At the end away from the motor, a linear slide needs a closing plate that also backs up its hard stop. Dimensions are y from the centre line and height from the underside, in mm.
- Frame end, 120 wide with side walls up to 51: M4 threads at ±50.5, heights 18 and 7; 4 mm dowels at ±37.5, height 6.
- A bearing support presses on the inner face within y ±25, heights 9 to 19. When the carriage hits the stop it pushes outward with up to 6.6 kN, centred at height 14.5.
- T-slots in the frame's flanks, centred at height 18.5 and 4.3 deep, must stay open for M3 nuts, 5.5 across flats.
- A cover lies on top at height 66, on two M4 at y ±10.5, in line with the cover's hole centres 6 outside the frame. Its edges rest at height 60.5, y 44 to 50.
- The slide stands on its frame, not on this plate.
- 1,000 a year.

The stop's blow sets the job: it tries to pull the plate off the frame. The upper pair of M4 takes the larger share, 6,600 × (14.5 − 7) / 11 / 2 = 2.25 kN a screw in direct pull. The push lies between the two screw heights, so the plate is not levered off over one edge.

Across the width it is pried, though. The support pushes no farther out than y 25 and the screws sit at 50.5, so the plate bows and bears on the frame's outer edges, 9.5 mm beyond the screws. At worst, with the whole push at mid-width and the plate's ends held flat, each edge adds 6,600 × 101 / 8 / 9.5 = 8.8 kN to the 3.3 kN that each side carries directly. The upper screws may then see 2.25 × (3.3 + 8.8) / 3.3, about 8.2 kN. An M4 of class 8.8 has a proof load of only 5.1 kN, so the four screws must be class 12.9, with 8.5 kN.

I mill it from 12 mm thick 6061-T6. That leaves 7.5 mm under the sunk screw heads and puts the cover's threads in the middle of the thickness. A round dowel hole and a slot locate it.

Notches 6.5 mm high and 4.5 mm deep in both edges let the nuts slide into the T-slots. They leave about 1 mm to the upper counterbores, so they cannot go deeper. The lower edge is 1 mm up, clear of the machine's bed. Beside the cover, the outline drops to the height of the frame's walls.

CAD program (build123d, mm):

```python
"""End plate."""

import math
from collections import namedtuple
from build123d import *

WIDTH = 120
PLATE = 12                              # thickness
EDGE, LEAD_IN, BURR = 0.4, 0.5, 0.2     # chamfers: edges, mouths of fits and threads, mouths of counterbores
POINT = 118                             # drill point
PITCH = {3: 0.5, 4: 0.7, 5: 0.8, 6: 1.0}
CLEARANCE = {3: 3.4, 4: 4.5, 5: 5.5}
COUNTERBORE = {4: 8, 5: 9.5}
OBLONG = 0.8                            # by which a slotted hole is drawn out
Tap = namedtuple("Tap", "d thread drill")               # depth of the thread, and of the drill's full diameter
Ream = namedtuple("Ream", "d pilot depth drill")
WALL_TOP = 51
WALL_R = 2
SLOT_Z = 18.5
COVER_TOP, COVER_T = 68, 2
COVER_Y = 50
LIP_Z = 60.5
COVER_SCREW_Y = 10.5
PLATE_TOP = COVER_TOP - COVER_T
CROWN_Y, LEDGE_Y = 34, 43               # where the slope under the cover starts and ends
END_PLATE_SCREWS = [(50.5, 18), (50.5, 7)]
END_PLATE_DOWEL = (37.5, 6)
END_PLATE_LIFT, SCOOP_R = 1, 5
NOTCH_H, NOTCH_DEPTH, NOTCH_R = 6.5, 4.5, 1.6                       # lets nuts into the T-slots
PLATE_SINK = 4.5
PLATE_DOWEL, COVER_TAP = Ream(4.02, 3.8, 4.5, 5.5), Tap(4, 7.2, 8.3)
HANG = (Align.CENTER, Align.CENTER, Align.MAX)


def both_sides(points):
    return [(s * y, z) for s in (-1, 1) for y, z in points]


def mirrored(half):
    """The corners (y, z, radius) of a symmetric outline, from those of its +y half."""
    return half + [(-y, z, r) for y, z, r in reversed(half)]


def outline(corners):
    """A face with these corners (u, v, radius)."""
    with BuildSketch() as sketch:
        with BuildLine():
            Polyline(*[c[:2] for c in corners], close=True)
        make_face()
        for u, v, r in corners:
            if r:
                fillet(sketch.vertices().sort_by_distance((u, v, 0))[0], r)
    return sketch.sketch


def on_x(x, way, places):
    """Places (y, z) on a face at x that looks along way (1 or -1)."""
    return Locations(*[Plane(origin=(x, y, z), x_dir=(0, 1, 0), z_dir=(way, 0, 0)).location for y, z in places])


def on_z(z, way, places):
    """Places (x, y) on a face at z that looks along way."""
    return Locations(*[Plane(origin=(x, y, z), x_dir=(1, 0, 0), z_dir=(0, 0, way)).location for x, y in places])


def bore(d, depth, lead_in=0):
    Cylinder(d / 2, depth, align=HANG, mode=Mode.SUBTRACT)
    if lead_in:
        Cone(d / 2, d / 2 + lead_in, lead_in, align=HANG, mode=Mode.SUBTRACT)


def point_length(d):
    return d / 2 / math.tan(math.radians(POINT / 2))


def drilled(d, depth):
    bore(d, depth)
    with Locations((0, 0, -depth)):
        Cone(0, d / 2, point_length(d), align=HANG, mode=Mode.SUBTRACT)


def tapped(tap):
    drilled(tap.d - PITCH[tap.d], tap.drill)
    bore(tap.d, tap.thread, LEAD_IN)


def reamed(ream):
    drilled(ream.pilot, ream.drill)
    bore(ream.d, ream.depth, LEAD_IN)


def slotted(d, depth, lead_in):
    """A hole that is drawn out along its own x, which is the plate's y."""
    with Locations((-OBLONG / 2, 0), (OBLONG / 2, 0)):
        bore(d, depth, lead_in)
    Box(OBLONG, d, depth, align=HANG, mode=Mode.SUBTRACT)
    side = (d / 2 + lead_in) * 2 ** 0.5
    Box(OBLONG, side, side, rotation=(45, 0, 0), mode=Mode.SUBTRACT)


def counterbored(screw, sink, through, lead_in=EDGE):
    bore(CLEARANCE[screw], through)
    bore(COUNTERBORE[screw], sink, lead_in)


def end_plate_outline(notched=True):
    side = WIDTH / 2
    low, high, back = SLOT_Z - NOTCH_H / 2, SLOT_Z + NOTCH_H / 2, side - NOTCH_DEPTH
    notch = [(side, low, 0), (back, low, NOTCH_R), (back, high, NOTCH_R), (side, high, 0)] if notched else []
    return outline(mirrored([(side, END_PLATE_LIFT, 0.8), *notch, (side, WALL_TOP, WALL_R), (COVER_Y, WALL_TOP, SCOOP_R),
                             (COVER_Y, LIP_Z, 0), (LEDGE_Y, LIP_Z, 6.5), (CROWN_Y, PLATE_TOP, 2)]))


PLATE_COVER_HOLES = [(PLATE / 2, s * COVER_SCREW_Y) for s in (-1, 1)]


def dowel_seats(places):
    """A round hole places the piece, and a slot keeps it from turning."""
    hole, slot = places.locations
    with Locations(hole):
        reamed(PLATE_DOWEL)
    with Locations(slot):
        drilled(PLATE_DOWEL.pilot, PLATE_DOWEL.drill)
        slotted(PLATE_DOWEL.d, PLATE_DOWEL.depth, LEAD_IN)


with BuildPart() as plate:
    extrude(Plane.YZ * end_plate_outline(), PLATE, dir=(1, 0, 0))
    with on_x(PLATE, 1, both_sides(END_PLATE_SCREWS)):
        counterbored(4, PLATE_SINK, PLATE, BURR)
    dowel_seats(on_x(0, -1, both_sides([END_PLATE_DOWEL])))
    with on_z(PLATE_TOP, 1, PLATE_COVER_HOLES):
        tapped(COVER_TAP)

result = plate.part
```
